At the front of a spraying drone, part of the liquid tank's weight must reach a load cell that stands ahead of the tank, not beneath it. The cell has an M4 thread in the middle of its 30 × 22 mm top face, which leans 15 degrees forward; measured from that thread, the tank's front wall is 39 mm behind, and the flat underside of its overhanging shoulder is 54 mm above and runs forward from the wall past the thread, rising 1 in 50. The piece carries up to 350 N downward, must not hold the tank sideways or touch its wall, gets wet with pesticide, and is needed 40,000 times a year.

The load has to step back from the cell to the shoulder, and a Z does that in one piece. Its profile is constant across the width, so it is a 36 mm slice of a 6063-T6 extrusion, with one 4.5 mm hole, tumbled and anodised.

The foot is 4 mm thick and lies on the leaning cell. The top flange is angled back to lie flat under the shoulder, and ends 3 mm short of the tank's wall. Nothing hooks round the tank, so only weight passes.

The web and the flange are about 4.5 mm thick. If all 350 N sat on the flange's tip, 32 mm from the web, the stress there would be 350 × 32 / (36 × 4.5² / 6) = 92 MPa, well within this alloy. Corners have 1 mm radii, apart from the nose of the flange.

The model, in OpenSCAD:

```openscad
/* Weighing post. The origin is on the axis of the cell's thread, 14 mm below the cell's top face; z runs up that leaning axis, and y forward along the face. */

$fn = 96;
eps = 0.01;

FRAME_CENTRE = [22, 553];  // (y, z)
BEAM_TILT = 13;
PIVOT_SPAN = 550;
CROSS_TOP = 33;
FRONT_CELL_Y = -28;
CELL_H = 14;
POST_L = 36;
HINGE_TILT = 15;
TANK_SHOULDER = 594;
TANK_SHOULDER_Y = 62;  // where the sloping shoulder is at its nominal height
TANK_SHOULDER_SLOPE = 0.02;
TANK_FRONT = 236;
POST_HOLE_D = 4.5;
POST_HOLE_DEPTH = 4;

// A point (y, z) turned about the x axis.
function turn(a, p) = [p[0] * cos(a) - p[1] * sin(a), p[0] * sin(a) + p[1] * cos(a)];

NOSE = FRAME_CENTRE + turn(-BEAM_TILT, [PIVOT_SPAN / 2, 0]);

// A point (y, z) of the vehicle in the front load cell's frame.
function in_front_cell(p) = turn(HINGE_TILT, p - NOSE) - [FRONT_CELL_Y, CROSS_TOP];

function unit(v) = v / norm(v);
function xy(c) = [c[0], c[1]];

// The points that round corner p, between its neighbours a and b, to radius r.
function rounded(a, p, b, r) =
    r == 0 ? [p] :
    let (
        u = unit(a - p),
        v = unit(b - p),
        half = acos(u * v) / 2,
        centre = p + unit(u + v) * r / sin(half),
        from = p + u * r / tan(half) - centre,
        start = atan2(from[1], from[0]),
        sweep = sign(cross(-u, v)) * (180 - 2 * half),
        n = ceil(abs(sweep) * $fn / 360)
    )
    [for (i = [0 : n]) centre + r * [cos(start + sweep * i / n), sin(start + sweep * i / n)]];

// A sketch through corners (x, y, radius).
module outline(corners) {
    n = len(corners);
    polygon([
        for (i = [0 : n - 1])
            each rounded(xy(corners[(i + n - 1) % n]), xy(corners[i]), xy(corners[(i + 1) % n]), corners[i][2])
    ]);
}

function under_shoulder(y, drop, r) =
    concat(in_front_cell([y, TANK_SHOULDER + (y - TANK_SHOULDER_Y) * TANK_SHOULDER_SLOPE - drop]), [r]);

// A Z from the front load cell up to the tank's shoulder; it takes weight only
module post_section() {
    tip = TANK_FRONT + 3;
    outline([
        [9, CELL_H, 1],
        [9, CELL_H + 4, 1],
        [-7, CELL_H + 4, 1],
        under_shoulder(tip + 37.5, 0, 1),
        under_shoulder(tip + 2.5, 0, 0),
        under_shoulder(tip, 2.5, 0),
        under_shoulder(tip, 4.5, 0.5),
        under_shoulder(tip + 32, 4.5, 1),
        [-11, CELL_H, 1]
    ]);
}

difference() {
    rotate([90, 0, 90])
        linear_extrude(height = POST_L, center = true)
            post_section();
    translate([0, 0, CELL_H - eps])
        cylinder(d = POST_HOLE_D, h = POST_HOLE_DEPTH + 2 * eps);
}
```
